Between a ball nut and the hollow shaft that drives it sits a part that centres one on the other and passes 20.7 kN either way and 30 N m at 4,000 rpm. The nut's flange face is the datum: 80 mm across, six M6 × 25 screws through its 12 mm thickness on a 66 mm circle, and a 51.99 mm pilot reaching 6 mm rearward. The shaft's end face lies 21 mm behind, with a 52.03 mm nose 8 mm long, eight M5 threads 10 mm deep on a 41 mm circle, and a 4 mm dowel on that circle, midway between two threads, standing out 5 mm. A 28 mm screw slides through the middle; the housing leaves 94 mm across, and a lock nut begins 33 mm behind the datum. Yearly quantity 300.

The nut must run true, so both 52 mm registers and both seating faces are ground, with the registers on one axis within 0.01 mm. The ring is turned from heat-treated 42CrMo4 and blackened.

It is 80 mm outside, like the nut's flange, and 27 mm long. That leaves a 6 mm lip over the shaft's nose, which it grips by 0.03 mm, and 6 mm to the lock nut.

An 8 mm web joins the two sides. Pulled by the M5 screws 5.5 mm inside its edge, it sees about 65 MPa at 20.7 kN. The front register is 13 mm deep, so the 5 mm M5 heads lie behind the nut's pilot with 2 mm to spare.

The M6 threads are 15 mm deep, with 4 mm of wall on each side. The dowel's hole is blind, so the dowel cannot walk out.

The model, in FreeCAD:

```python
"""Coupling ring. Sits tight on the shaft's nose, centres the nut and carries its thrust and torque"""

import math
import FreeCAD as App
import Part
from FreeCAD import Vector

EDGE, LEAD_IN = 0.5, 1
PITCH = {2.5: 0.45, 3: 0.5, 4: 0.7, 5: 0.8, 6: 1, 12: 1.75, 16: 1.5}
TAP_DRILL = {2.5: 2.05, 3: 2.5, 4: 3.3, 5: 4.2, 6: 5, 12: 10.2, 16: 14.5}
CLEAR = {2.5: 2.9, 3: 3.4, 4: 4.5, 5: 5.5, 6: 6.6, 8: 9}
DOWEL_L = 12
DOWEL_IN = 7
SHAFT_AT = -11
SHAFT_BORE = 31
SHAFT_NOSE_D = 52
COUPLING_PCD, COUPLING_SCREWS, COUPLING_WEB, COUPLING_LIP = 41, 8, 8, 6
NUT_FLANGE_AT = -44
NUT_FLANGE_D = 80
NUT_FLANGE_T = 12
NUT_PCD = 66
NUT_SCREWS = 6
COUPLING_AT = NUT_FLANGE_AT + NUT_FLANGE_T


def half_section(outer, inner):
    """The section to revolve about Z."""
    points = [Vector(d / 2, 0, z) for d, z in outer + inner[::-1]]
    return Part.Face(Part.makePolygon(points + points[:1]))


def polar(r, angle):
    return r * math.cos(math.radians(angle)), r * math.sin(math.radians(angle))


def bolt_circle(pcd, count, start=0):
    return [polar(pcd / 2, start + 360 * k / count) for k in range(count)]


def facing(z, way, spots):
    """Places at z and the direction to drill in, for holes from the front (-1) or from the rear (1)."""
    return [(Vector(x, y, z), Vector(0, 0, -way)) for x, y in spots]


def drill_depth(size, depth):
    """Blind holes are drilled three pitches deeper than their thread."""
    return depth + 3 * PITCH[size]


def bored(shape, places, d, depth):
    return shape.cut([Part.makeCylinder(d / 2, depth, point, direction) for point, direction in places])


def tapped(shape, places, size, depth):
    for d, deep in ((size, depth), (TAP_DRILL[size], drill_depth(size, depth))):
        shape = bored(shape, places, d, deep)
    return shape


COUPLING_SPOTS = bolt_circle(COUPLING_PCD, COUPLING_SCREWS)
COUPLING_DOWEL = polar(COUPLING_PCD / 2, 180 / COUPLING_SCREWS)
NUT_SPOTS = bolt_circle(NUT_PCD, NUT_SCREWS)
THREAD_DEPTH = {"rim": 12, "retainer": 13, "tie": 13, "cap": 10, "coupling": 10, "nut": 15, "cover": 10, "spacer": 7.5, "base": 5.3}
WEB_TO = SHAFT_AT - COUPLING_AT
WEB_FROM, COUPLING_L = WEB_TO - COUPLING_WEB, WEB_TO + COUPLING_LIP
COUPLING_DOWEL_HOLE, COUPLING_DOWEL_DEEP = 4.1, DOWEL_L - DOWEL_IN + 1

# (diameter, z) corners, each contour front to rear
outer = [
    (NUT_FLANGE_D - 2 * EDGE, 0),
    (NUT_FLANGE_D, EDGE),
    (NUT_FLANGE_D, COUPLING_L - LEAD_IN),
    (NUT_FLANGE_D - 2 * LEAD_IN, COUPLING_L),
]
inner = [
    (SHAFT_NOSE_D + 2 * EDGE, 0),
    (SHAFT_NOSE_D, EDGE),
    (SHAFT_NOSE_D, WEB_FROM),
    (SHAFT_BORE, WEB_FROM),
    (SHAFT_BORE, WEB_TO),
    (SHAFT_NOSE_D, WEB_TO),
    (SHAFT_NOSE_D, COUPLING_L - EDGE),
    (SHAFT_NOSE_D + 2 * EDGE, COUPLING_L),
]

ring = half_section(outer, inner).revolve(Vector(0, 0, 0), Vector(0, 0, 1), 360)
ring = bored(ring, facing(WEB_FROM, -1, COUPLING_SPOTS), CLEAR[5], COUPLING_WEB)
ring = bored(ring, facing(WEB_TO, 1, [COUPLING_DOWEL]), COUPLING_DOWEL_HOLE, COUPLING_DOWEL_DEEP)  # blind, so that the dowel cannot walk out
ring = tapped(ring, facing(0, -1, NUT_SPOTS), 6, THREAD_DEPTH["nut"])

result = ring
Part.show(result)
```
